- Carries the two front motors of a quadcopter and the wires to them. Datum: the arm's middle; y runs along it, +x points aft.
- Motors stand on top at y = ±103, over a 2.5 mm guard plate. Two M3 screws each, at y = ±95 and ±111, enter the motor from below; their heads are 5.7 mm across.
- Three 1.8 mm leads per motor come down at x = 6.3, y = ±95 to ±99. Side by side in a sleeve they measure 6.2 mm. They must reach the body protected, and leave aft at y = ±27.
- The body holds the arm in a channel 10.6 mm wide and 10 mm deep, closed by a lid, from y = ±18 outwards to ±38. The channel's aft side is open as far as y = ±29. An M3 bolt passes up through the arm at y = ±22.5.
- Load: 9.5 N upwards at each motor.
- Outdoor use; 200 a year.

The leads need a protected way, so the arm is a tube: 10 x 10 x 1.5 mm in aluminium 6063-T6, a common section that only needs sawing, milling and anodising. Its 7 mm bore takes the 6.2 mm sleeve.

Strength is ample. At the bolt hole the moment is 9.5 N × 80.5 mm = 0.76 N m. The drilled section has a modulus of about 92 mm³, which gives 8 MPa.

The leads enter through a slot in the aft wall beside each motor and leave through another inside the body. Both slots are 6.4 mm high with rounded corners, and both lie in one side wall, so one set-up cuts all four.

The motor screws clamp only the upper wall, through 3.2 mm holes. The lower wall has 6 mm holes for their heads and the key. A screw through both walls would squeeze the tube. At 230 mm, the arm ends 4 mm beyond the outer screws.

The model, in FreeCAD:

```python
"""Front arm."""

import FreeCAD as App
import Part
from FreeCAD import Vector

MOTOR_Y = 103
SIDES = (-1, 1)
M3_CLEAR = 3.2
ARM = 10
ARM_WALL = 1.5
ARM_R = 0.5
ARM_L = 230
LEAD_SLOT_H, LEAD_SLOT_R = 6.4, 1.6  # ways for the motor leads
LEAD_IN = (MOTOR_Y - 20, 12)  # middle and length of the slot beside each motor
LEAD_OUT_FRONT = (29.5, 8)
ACCESS_D = 6
ARCH_Y = 22.5
MOTOR_HOLES_ALONG = 16


def pairs(points):
    return [(x, side * y) for x, y in points for side in SIDES]


def rounded_box(size, corner, radius, axis):
    """Box with its four edges along the axis rounded."""
    box = Part.makeBox(*size, corner)
    edges = [e for e in box.Edges if abs(e.tangentAt(e.FirstParameter).dot(axis)) > 0.99]
    return box.makeFillet(radius, edges)


def lead_slots(middle, length):
    return [
        rounded_box(
            (ARM, length, LEAD_SLOT_H),
            Vector(0, side * middle - length / 2, -LEAD_SLOT_H / 2),
            LEAD_SLOT_R,
            Vector(1, 0, 0),
        )
        for side in SIDES
    ]


def arm(holes):
    seats = pairs([(0, MOTOR_Y + side * MOTOR_HOLES_ALONG / 2) for side in SIDES])
    tube = rounded_box(
        (ARM, ARM_L, ARM), Vector(-ARM / 2, -ARM_L / 2, -ARM / 2), ARM_R, Vector(0, 1, 0)
    )
    bore = ARM - 2 * ARM_WALL
    tube = tube.cut(Part.makeBox(bore, ARM_L + 2, bore, Vector(-bore / 2, -ARM_L / 2 - 1, -bore / 2)))
    for x, y in seats + pairs(holes):
        tube = tube.cut(Part.makeCylinder(M3_CLEAR / 2, 2 * ARM, Vector(x, y, -ARM)))
    for x, y in seats:
        tube = tube.cut(Part.makeCylinder(ACCESS_D / 2, ARM, Vector(x, y, -ARM)))
    for slot in lead_slots(*LEAD_IN):
        tube = tube.cut(slot)
    return tube


front = arm([(0, ARCH_Y)])
for slot in lead_slots(*LEAD_OUT_FRONT):
    front = front.cut(slot)

result = front.removeSplitter()
Part.show(result)
```
